This part bolts a 400 W servo motor to its machine and holds the front bearing. Distances run rearward from the mounting face; x and y from the shaft axis, seen from the front, x to the right and y up.

- Machine: 60 mm square seat; four M5 screws on a 70 circle on the diagonals, 8.5 heads, driven from behind; bore for a 50 h7 pilot, 3 high
- Bearing: 35 outside, 11 wide, from 0.5 to 11.5; its outer ring must slide. Ahead of it lie a shim (0.5) and a wave spring (1.2 high, 100 N)
- Shaft: 14, leaving forward
- Frame: begins at 9.5, bore 56, free to 12.8; the joint takes an O-ring of 54 bore and 1 cord, and must be jet-proof
- Four M3 tie screws from behind at (26.6, -16.4) and quarter turns, tips at 2.7
- Cast winding: from 11.6, inside radius 25.7
- Loads: 357 N across the bearing, 4.46 N m to the seat
- 100,000 a year

The shape is a flange with a bearing boss and a spigot, and at 100,000 a year die casting in A380 gives most of it directly. Only the fits, joint faces and holes are cut afterwards.

The flange is 6 thick, and a neck with corner grooves carries on to 9.5, leaving the M5 heads clear. The bearing seat is 35.01, so the outer ring can slide under its spring. Its floor lies 1.2 ahead of the mounting face, inside the pilot, which makes room for spring and shim without lengthening the motor. The boss ends at 11, 0.6 short of the winding.

The spigot is 55.98 across and 3 long. Its groove is 0.8 deep, so the 1 mm cord is squeezed by a fifth. A trough between boss and spigot keeps the casting's walls even, and eight ribs tie the two together. The tie screws find 6.8 of thread, over twice their diameter. The pilot's root is undercut 0.2 so that a sharp-edged bore still seats flat.

CAD program (build123d, mm):

```python
"""Front bracket. Die-cast flange with pilot, front bearing seat and a sealed spigot for the frame. Origin on the mounting face; +z runs forward,
so the brief's distances are negative z here. Seen from the front, x is to the right and y is up."""

from math import cos, radians, sin, tan
from build123d import *

FLANGE_T = 6
NECK_END = 9.5
FLANGE, FLANGE_R, BOLT_PCD, BOLT_HOLE = 60, 5, 70, 5.5
PILOT_D, PILOT_H, PILOT_H7 = 50, 3, 0.01
BODY = 59.5
FLAT = 38.4
GROOVE_R = 6.5
EDGE_R = 0.8
TIE_AT = (26.6, -16.4)
TIE_D = 3
COVER_SCREW_AT = (26.2, 16.2)
CAST_DRAFT = 1.5
CORE_DRAFT = 4
LEAD_IN, ROOT_R, EDGE_BREAK = 0.3, 0.5, 0.3
SPIGOT_PLAY = 0.02  # on the diameter; two more spigots further back in the motor have the same, so the bearings line up within 0.03
GLAND_DEPTH = 0.8
GLAND_W = 1.3
FRONT_BEARING = (15, 35, 11, 21.4)
FRONT_BEARING_AT = 0.5
SEAT_H7 = 0.01
SHIM_T = 0.5
WAVE_FITTED = 1.2
SHAFT_HOLE, FRONT_SPIGOT_H, FRONT_GLAND_AT = 15, 3, 0.8
FRONT_BOSS_R, FRONT_BOSS_END, TROUGH_R, TROUGH_FLOOR = 20.3, 11, 26, 3
RIBS, RIB_W, RIB_H, LOBE_CORE_D, LOBE_CORE_H = 8, 3, 5.5, 3.4, 5.5
PILOT_RELIEF, PILOT_RELIEF_H, PILOT_RELIEF_DRAFT = (19.5, 22.8), 2, 15
CORE_D = 56
RELIEF_W = 1
RELIEF_H = 0.2
END_CHAMFER = 0.5
DOWN = (Align.CENTER, Align.CENTER, Align.MAX)


def slope(angle, depth):
    return depth * tan(radians(angle))


def turned(point, angle):
    a = radians(angle)
    return point[0] * cos(a) - point[1] * sin(a), point[0] * sin(a) + point[1] * cos(a)


def pattern(point, count=4, start=0):
    """A point and its copies at even steps round the shaft."""
    return [turned(point, start + k * 360 / count) for k in range(count)]


def half_section(*points):
    """A closed outline of (radius, z), to be revolved."""
    with BuildSketch(Plane.XZ) as outline:
        with BuildLine():
            Polyline(*points, close=True)
        make_face()
    return outline.sketch


def body_section(z=0, grow=0, edge=EDGE_R):
    with BuildSketch(Plane.XY.offset(z)) as outline:
        Rectangle(BODY + 2 * grow, BODY + 2 * grow)
        with GridLocations(FLAT + BODY, FLAT + BODY, 2, 2):
            RectangleRounded(BODY - 2 * grow, BODY - 2 * grow, GROOVE_R - grow, mode=Mode.SUBTRACT)
        fillet([v for v in outline.vertices() if max(abs(v.X), abs(v.Y)) > BODY / 2 + grow - 0.01], edge)
    return outline.sketch


SPRING_FLOOR = WAVE_FITTED + SHIM_T - FRONT_BEARING_AT


def front_bracket_body():
    """The front bracket before its cut edges are broken."""
    pilot, spigot, seat = (PILOT_D - PILOT_H7) / 2, (CORE_D - SPIGOT_PLAY) / 2, (FRONT_BEARING[1] + SEAT_H7) / 2
    end, gland = -NECK_END - FRONT_SPIGOT_H, -NECK_END - FRONT_GLAND_AT
    with BuildPart() as bracket:
        # the neck blends into the flange
        Box(2 * FLANGE, 2 * FLANGE, FLANGE_T, align=DOWN)
        extrude(body_section(0, (FLANGE - BODY) / 2, EDGE_R + (FLANGE - BODY) / 2), -NECK_END, taper=CAST_DRAFT)
        fillet(bracket.edges(Select.NEW), ROOT_R)
        with BuildSketch():
            RectangleRounded(FLANGE, FLANGE, FLANGE_R)
        extrude(amount=-NECK_END, taper=CAST_DRAFT, mode=Mode.INTERSECT)
        # the pilot's root is undercut, so that a sharp-edged bore seats on the flange
        revolve(half_section((0, 0), (pilot - RELIEF_H, 0), (pilot - RELIEF_H, RELIEF_W / 2), (pilot, RELIEF_W),
                             (pilot, PILOT_H - END_CHAMFER), (pilot - END_CHAMFER, PILOT_H), (0, PILOT_H)))
        # spigot with its O-ring groove
        revolve(half_section((0, -NECK_END), (spigot, -NECK_END), (spigot, gland), (CORE_D / 2 - GLAND_DEPTH, gland),
                             (CORE_D / 2 - GLAND_DEPTH, gland - GLAND_W), (spigot, gland - GLAND_W), (spigot, end + LEAD_IN),
                             (spigot - LEAD_IN, end), (TROUGH_R - 1, end), (TROUGH_R - 1, -FRONT_BOSS_END), (0, -FRONT_BOSS_END)))
        # cored trough round the bearing boss, crossed by ribs
        lean = slope(CORE_DRAFT, -end - TROUGH_FLOOR)
        revolve(half_section((FRONT_BOSS_R, end), (TROUGH_R, end), (TROUGH_R - lean, -TROUGH_FLOOR), (FRONT_BOSS_R + lean, -TROUGH_FLOOR)), mode=Mode.SUBTRACT)
        fillet(bracket.edges().filter_by_position(Axis.Z, -TROUGH_FLOOR, -TROUGH_FLOOR).filter_by(GeomType.CIRCLE), 1)
        with BuildSketch(Plane.XY.offset(1 - TROUGH_FLOOR)):
            with PolarLocations((FRONT_BOSS_R + TROUGH_R) / 2, RIBS):
                Rectangle(TROUGH_R - FRONT_BOSS_R + 1.6, RIB_W)
        extrude(amount=-RIB_H - 1, taper=CORE_DRAFT)
        fillet(bracket.edges(Select.NEW), ROOT_R)
        with BuildSketch(Plane.XY.offset(-NECK_END)):
            with Locations(pattern(COVER_SCREW_AT)):
                Circle(LOBE_CORE_D / 2)
        extrude(amount=LOBE_CORE_H, taper=CORE_DRAFT, mode=Mode.SUBTRACT)
        # cored relief in the pilot's face
        with BuildSketch(Plane.XZ) as relief:
            with Locations((sum(PILOT_RELIEF) / 2, PILOT_H - PILOT_RELIEF_H / 2)):
                Trapezoid(PILOT_RELIEF[1] - PILOT_RELIEF[0], PILOT_RELIEF_H, 90 - PILOT_RELIEF_DRAFT, rotation=180)
            fillet(relief.vertices().group_by(Axis.Y)[0], ROOT_R)
        revolve(mode=Mode.SUBTRACT)
        # bearing seat and shaft opening
        revolve(half_section((0, PILOT_H), (SHAFT_HOLE / 2, PILOT_H), (SHAFT_HOLE / 2, SPRING_FLOOR), (seat, SPRING_FLOOR),
                             (seat, END_CHAMFER - FRONT_BOSS_END), (seat + END_CHAMFER, -FRONT_BOSS_END), (0, -FRONT_BOSS_END)), mode=Mode.SUBTRACT)
        with PolarLocations(BOLT_PCD / 2, 4, 45):
            Hole(BOLT_HOLE / 2)
        with Locations(pattern(TIE_AT)):
            Hole(TIE_D / 2)
    return bracket.part


with BuildPart() as bracket:
    add(front_bracket_body())
    # the cut edges that a fitter's hand meets are broken: round the mounting face, at its holes, and in the pilot's face
    mounting_face = bracket.edges().filter_by_position(Axis.Z, 0, 0).filter_by(lambda e: (e @ 0).length > PILOT_D / 2)
    bolt_seats = bracket.edges().filter_by_position(Axis.Z, -FLANGE_T, -FLANGE_T).filter_by(lambda e: e.is_closed)
    pilot_face = bracket.edges().group_by(Axis.Z)[-1].sort_by(SortBy.RADIUS)[:-1]
    chamfer(mounting_face + bolt_seats + pilot_face, EDGE_BREAK)

result = bracket.part
```
